A gas hose of 12 mm outside diameter runs along a welding robot's arm and must stay on it through every swing without being pinched. Each of two bosses on the arm offers a flat top, 52.3 mm across the hose and 16.3 along it, with M5 threads 19 mm either side of the hose's centre line; the hose lies directly on the boss, spatter lands on everything, and hirers will take the hose off and put it back, so plan for 600 pieces a year.

The hose weighs little, so a bent strap is enough. Stainless 304, 1.5 mm thick, needs no paint that spatter could burn off. It is cut by laser and bent, which suits 600 a year without a press tool.

The arch is a half round of 6 mm radius on short straight legs, 12 mm high inside. That is the hose's own size, so the feet come down on the boss before the hose is squeezed.

The strap is 14 mm wide and 52 long over its feet, just inside the boss's top. Two Ø5.5 holes at 38 mm take the screws. The feet bend out with a 1.5 mm inside radius, equal to the sheet. Their ends are rounded to 6.5 mm, so no pointed corner is left to catch a hand. The laser leaves the sheet's edges square: so they could cut a hand, and those of the arch lie against the hose and would chafe it at every swing. All edges, those of the holes too, are therefore rounded to a radius of 0.3 mm, on the flat blank before it is bent.

CAD program (build123d, mm):

```python
"""Hose saddle."""

import math
from build123d import *

CLEAR = {3: 3.4, 4: 4.5, 5: 5.5, 6: 6.6, 8: 9, 10: 11, 12: 13, 16: 18}


def polar(r, angle, centre=(0, 0)):
    return centre[0] + r * math.cos(math.radians(angle)), centre[1] + r * math.sin(math.radians(angle))


def ring(d, count, first=0, centre=(0, 0)):
    return [polar(d / 2, first + 360 * k / count, centre) for k in range(count)]


SADDLE_GAUGE = 38
SHEET, SADDLE_W, HOSE_D = 1.5, 14, 12
EDGE_BREAK = 0.3  # radius on all cut edges, made on the flat blank
d = HOSE_D
gauge = SADDLE_GAUGE

r, end = d / 2 + SHEET, (gauge + SADDLE_W) / 2
with BuildPart() as saddle:
    with BuildSketch(Plane.XZ) as strap:
        with Locations((0, d / 2)):
            Circle(r)
        Rectangle(2 * r, d / 2, align=(Align.CENTER, Align.MIN))
        Rectangle(2 * end, SHEET, align=(Align.CENTER, Align.MIN))
        with Locations((0, d / 2)):
            Circle(d / 2, mode=Mode.SUBTRACT)
            Rectangle(d, d, align=(Align.CENTER, Align.MAX), mode=Mode.SUBTRACT)
        Rectangle(2 * end, d, align=(Align.CENTER, Align.MAX), mode=Mode.SUBTRACT)
        for x, z, radius in ((r, SHEET, SHEET), (d / 2, 0, 2 * SHEET)):
            fillet([v for v in strap.vertices() if math.dist((abs(v.X), v.Y), (x, z)) < 0.01], radius)
    extrude(amount=SADDLE_W / 2, both=True)
    fillet(saddle.edges().filter_by(Axis.Z).filter_by(lambda edge: abs(edge.center().X) > end - 0.1), SADDLE_W / 2 - 0.5)
    with Locations(*ring(gauge, 2)):
        Hole(CLEAR[5] / 2)
    # all edges but the smooth seams, which run through the sheet or across the strap
    fillet(saddle.edges().filter_by(lambda edge: min(abs(edge.length - SHEET), abs(edge.length - SADDLE_W)) > 0.01), EDGE_BREAK)

result = saddle.part
```
